- Carries the power supply and motor board inside a tube of 100 mm bore, and slides out of one end for service.
- Datum: the tube's axis and mid-length, y along it, x across, z up.
- Two end plates, with inner faces at y ±187, hold it by M4 screws at x ±14, z −35.
- Power supply: 52 x 104 x 34 mm, 0.33 kg, base at z −20, centred at y −45; M3 threads at x ±22.2 and 47.6 either side of its centre.
- Board: 76 x 124 mm, centred at y 100, on four pressed-in standoffs with 4.2 mm shanks, at x ±32 and 56 either side of its centre.
- A lead clip needs an M3 thread at x 14, y 18.
- A heat block on the tube's wall reaches down to z −15, and the tray must pass under it.
- Dry, indoors; van transport. 600 a year.

A flat plate with both ends folded down does the whole job: the top carries the electronics and the ends meet the end plates. I laser it from 2 mm galvanised steel, which needs no further coating, and make two bends.

The top lies at z −20, 5 mm under the heat block. It is 80 mm wide, so its lower corners are 45.7 mm from the axis in a 50 mm bore radius. The folded ends reach 22 mm down. At full width they would hit the tube, so they are 44 mm wide and their corners stay at 47.4 mm. The full width stops at y ±178, before the bends.

Over the ends it measures 374 mm and fits between the end plates. Holes of 5.4 mm there take self-clinching M4 nuts, because 2 mm of sheet holds too little thread. Such nuts need 6.9 mm from the hole's centre to the sheet's edge, or the edge can bulge and the nuts grip less. This sets how far the ends reach down: 22 mm leaves 7 mm below the holes' centres, while 21 mm would leave 6 mm, 0.9 mm too little. The supply is screwed on from below through 3.4 mm holes.

CAD program (CadQuery, mm):

```python
"""Supply tray. z counts from the tray's top, which lies at z -20 from the tube's axis."""

import cadquery as cq

CLEARANCE = {3: 3.4, 4: 4.5, 5: 5.5, 6: 6.6, 8: 9}
CLINCH = {3: (4.2, 6.3, 1.5), 4: (5.4, 7.9, 2)}  # self-clinching nuts: hole, body, height
END_PLATE_T = 10
END_PLATE_Y = 197
TRAY_T, TRAY_W, TRAY_Z, TRAY_FLANGE_W, TRAY_FLANGE_H, TRAY_NECK = 2, 80, -20, 44, 22, 178  # the ends' height leaves 7 from the clinch nuts' centres to the edge
TRAY_SCREWS = [(x, -35) for x in (-14, 14)]
SUPPLY_Y = -45
TRAY_CLIP = (14, 18)
SUPPLY_SCREWS = [(x, y) for x in (-22.2, 22.2) for y in (-47.6, 47.6)]  # the 2 x 4 inch footprint
MOTOR_BOARD_Y = 100
MOTOR_BOARD_HOLES = [(x, y) for x in (-32, 32) for y in (-56, 56)]

TRAY_HALF = END_PLATE_Y - END_PLATE_T
SUPPLY_HOLES = [(x, SUPPLY_Y + y) for x, y in SUPPLY_SCREWS]
STANDOFF_HOLES, STANDOFF_D = [(x, MOTOR_BOARD_Y + y) for x, y in MOTOR_BOARD_HOLES], 4.2
TRAY_ENDS = [(x, z - TRAY_Z) for x, z in TRAY_SCREWS]

# Strip with both ends bent down
inside = (
    cq.Workplane("XY", origin=(0, 0, -TRAY_FLANGE_H))
    .box(TRAY_FLANGE_W, 2 * (TRAY_HALF - TRAY_T), TRAY_FLANGE_H - TRAY_T, centered=(True, True, False))
    .edges("|X and >Z")
    .fillet(TRAY_T)
)
strip = (
    cq.Workplane("XY", origin=(0, 0, -TRAY_FLANGE_H))
    .box(TRAY_FLANGE_W, 2 * TRAY_HALF, TRAY_FLANGE_H, centered=(True, True, False))
    .edges("|X and >Z")
    .fillet(2 * TRAY_T)
    .cut(inside)
)

plate = cq.Workplane("XY", origin=(0, 0, -TRAY_T)).box(TRAY_W, 2 * TRAY_NECK, TRAY_T, centered=(True, True, False))

# Holes through both bent ends
end_holes = (
    cq.Workplane("XZ")
    .pushPoints(TRAY_ENDS)
    .circle(CLINCH[4][0] / 2)
    .extrude(TRAY_HALF + TRAY_T, both=True)
)

tray = (
    strip.union(plate)
    .faces(">Z")
    .workplane(origin=(0, 0, 0))
    .pushPoints(SUPPLY_HOLES)
    .hole(CLEARANCE[3], 2 * TRAY_T)
    .pushPoints(STANDOFF_HOLES)
    .hole(STANDOFF_D, 2 * TRAY_T)
    .pushPoints([TRAY_CLIP])
    .hole(3, 2 * TRAY_T)  # M3
    .cut(end_holes)
)

result = tray
```
